A wheel axle of a drain robot leaves its gear housing at both ends through a tube 40 mm outside and 32 mm inside, and this piece closes each end, keeps the bearing in and holds the shaft seal against sewage. Measured from the tube's end face, the 15 x 32 x 9 bearing's outer side lies 11 mm deep, the tube's bore may be opened to 36 mm over the first 8 mm, and a turning dirt shield begins 2.5 mm outside; the shaft is 15 mm thick and takes a standard 15 x 26 x 7 seal. If the whole robot hangs on one axle, 400 N push the bearing outward, and 320 pieces are needed each year.

Everything here is round and concentric, so the cap is turned from 6061 bar.

It screws into the tube with an M35 x 1.5 thread, which needs no room for separate screws in a 4 mm wall. Behind the 38 mm flange a 2.5 mm groove holds an O-ring of 2 mm cord, squeezed to 1.6 mm against the 36 mm bore.

A narrow ring at the inner end stops 0.1 mm short of the bearing. It faces only the outer race, so the inner one turns freely. The seal sits in a 26 mm seat, 7.3 mm deep, open to the outside so that its lip can face the water. A web with a 17 mm hole stops it and clears the shaft by 1 mm.

The flange is 2 mm thick, which leaves 0.5 mm to the dirt shield. A hexagon that thin would give a spanner little hold, so two 2 mm holes take a pin spanner.

The model, in CadQuery:

```python
"""Axle cap."""

import cadquery as cq

END_PLAY = 0.1
AXLE_CAP_THREAD = 35
AXLE_CAP_GROOVE = 2.5

AXLE_CAP = [(13, 1.6), (13.4, 2), (18.5, 2), (19, 1.5), (19, 0), (16.4, 0), (16.4, -AXLE_CAP_GROOVE), (AXLE_CAP_THREAD / 2, -AXLE_CAP_GROOVE), (AXLE_CAP_THREAD / 2, -6.7), (16.6, -7.6), (15.95, -7.6), (15.95, -10.6), (15.55, END_PLAY - 11), (14, END_PLAY - 11), (14, -10.4), (8.5, -10.4), (8.5, -5.3), (13, -5.3)]

cap = cq.Workplane("XZ").polyline(AXLE_CAP).close().revolve(360, (0, 0, 0), (0, 1, 0))
cap = (
    cap.faces(">Z")
    .workplane(origin=(0, 0, 2))
    .pushPoints([(s * 16, 0) for s in (-1, 1)])
    .hole(2, 1)  # for a pin spanner
)

result = cap
```
